- Between a robot's laminate torch adapter and the metal collision sensor below it, six screw heads must be shut off from the sensor. They carry the arm's potential, the sensor may carry the torch's.
- Datum: common axis. The adapter's underside is flat and 100 mm across. The heads lie 3 mm deep in 8 mm counterbores on a 65 mm circle, from 0° in steps of 60°.
- The sensor's floor lies in a cup of 100 mm bore. Eight M4 screws pass up on a 92 mm circle from 0°, and a 4 mm pin on 88 mm at 157.5°.
- A 40 mm cable way must stay open.
- At least 10 mm along any surface from a head to the sensor's metal.
- Clamped flat, below 60 °C. 300 a year.

The gap is flat and the piece only separates, so it is cut from plain sheet. PET insulates well, takes up little water and does not creep much under eight small screws at this temperature.

It is 2 mm thick, a solid wall between each counterbore and the sensor's floor. The outside is 99.6 mm, so it drops into the cup with 0.2 mm all round and leaves no open edge near the heads. The bore is 40 mm, as the cable needs.

Nine 4.5 mm holes pass the screws and the pin. The tightest places are at 0° and 180°, where a head and a sensor screw line up: 3 mm out of the counterbore and 7.25 mm along the disc make 10.25 mm. Toward the bore it is 3 + 8.5 mm and then 2 mm down the disc's edge, 13.5 mm in all. Larger holes would eat into the first figure, so they stay at 4.5 mm.

The part in build123d (millimetres):

```python
"""Insulating disc."""

import math
from dataclasses import dataclass
from types import SimpleNamespace as Sizes
from build123d import *

Z = Vector(0, 0, 1)


@dataclass
class Cut:
    """A machined feature. way points out of the metal, and at lists places on its finished face.
    tap, drill, ream: holes of d and depth, under a spot face or counterbore of diameter spot that clears the height above.
    bore: a round seat with a lead-in. spot, face: a small or a large round face of d.
    flat: the rectangle between two corners. track: a cutter's way. cored: the hole that is there before."""

    name: str
    kind: str
    way: Vector
    at: list
    d: float
    depth: float = 0
    above: float = 0
    spot: float = 0
    cored: float = 0
    through: bool = False
    fit: bool = False
    pitch: float = 0

    def __post_init__(self):
        self.pitch = self.pitch or PITCH.get(self.d)


def evenly(count, first=0):
    return [first + 360 * k / count for k in range(count)]


def polar(r, angle):
    return r * math.cos(math.radians(angle)), r * math.sin(math.radians(angle))


def ring(place, pcd, angles, z=0):
    """The points of a bolt circle about a place."""
    return [(place * Pos(*polar(pcd / 2, a), z)).position for a in angles]


PITCH = {3: 0.5, 4: 0.7, 5: 0.8, 6: 1, 8: 1.25, 10: 1.5, 12: 1.75, 14: 1.5, 25: 1.5, 32: 1.5}
TOOL_PCD = 65
TOOL_PIN_ANGLE = 90
SENSOR_PCD = 92
SENSOR_ANGLES = evenly(8)
SENSOR_PIN_PCD = 88
SENSOR_PIN_ANGLE = 157.5
ADAPTER_D = 100
ADAPTER_DROP = 12
DISC_THICK = 2
KEY_PIN = 4
TOOL_PIN = Cut("tool pin", "ream", -Z, ring(Pos(), TOOL_PCD, [TOOL_PIN_ANGLE]), KEY_PIN, 7)
ADAPTER_TAPS = Cut("sensor screws", "tap", -Z, ring(Pos(0, 0, -ADAPTER_DROP), SENSOR_PCD, SENSOR_ANGLES), 4, 10)
ADAPTER_PINS = [Cut("tool pin", "ream", Z, TOOL_PIN.at, KEY_PIN, 6),
                Cut("sensor pin", "ream", -Z, ring(Pos(0, 0, -ADAPTER_DROP), SENSOR_PIN_PCD, [SENSOR_PIN_ANGLE]), KEY_PIN, 6)]


def arc(start, end, centre, r):
    """The arc from start to end about centre: anticlockwise if r is positive."""
    a, b = (math.atan2(p.Y - centre.Y, p.X - centre.X) for p in (start, end))
    sweep = (b - a) % math.tau if r > 0 else -((a - b) % math.tau)
    return Edge.make_three_point_arc(start, centre + Vector(*polar(abs(r), math.degrees(a + sweep / 2))), end)


def tangents(circles):
    """The straight runs between circles (u, v, r) that are passed anticlockwise; a negative r is a hollow."""
    runs = []
    for (u0, v0, r0), (u1, v1, r1) in zip(circles, circles[1:] + circles[:1]):
        out = math.degrees(math.atan2(v1 - v0, u1 - u0) - math.acos((r0 - r1) / math.hypot(u1 - u0, v1 - v0)))
        runs.append((Vector(u0, v0) + Vector(*polar(r0, out)), Vector(u1, v1) + Vector(*polar(r1, out))))
    return runs


def contour(circles, grow=0):
    """The closed outline round circles, grown outward."""
    circles = [(u, v, r + grow) for u, v, r in circles]
    if len(circles) == 1:
        return Wire.make_circle(circles[0][2], Plane((*circles[0][:2], 0)))
    runs, edges = tangents(circles), []
    for k, (u, v, r) in enumerate(circles):
        edges += [arc(runs[k - 1][1], runs[k][0], Vector(u, v), r)] if r else []
        edges.append(Edge.make_line(*runs[k]))
    return Wire(edges)


def disc(d):
    return [(0, 0, d / 2)]


def blank(thick, outline, holes=(), windows=(), taps=(), reamed=()):
    """A flat piece: plain, tapped and reamed holes as (diameter, places), windows as outlines."""
    return Sizes(thick=thick, outline=outline, holes=holes, windows=windows, taps=taps, reamed=reamed)


INSULATING_DISC = blank(DISC_THICK, disc(ADAPTER_D - 0.4), [(4.5, [(p.X, p.Y) for p in ADAPTER_TAPS.at + ADAPTER_PINS[1].at]), (40, [(0, 0)])])
sheet = INSULATING_DISC

with BuildPart() as piece:
    with BuildSketch():
        add(Face(contour(sheet.outline)))
        for window in sheet.windows:
            add(Face(contour(window)), mode=Mode.SUBTRACT)
        for d, places in [*sheet.holes, *sheet.taps, *sheet.reamed]:
            with Locations(*places):
                Circle(d / 2, mode=Mode.SUBTRACT)
    extrude(amount=sheet.thick)

result = piece.part
```
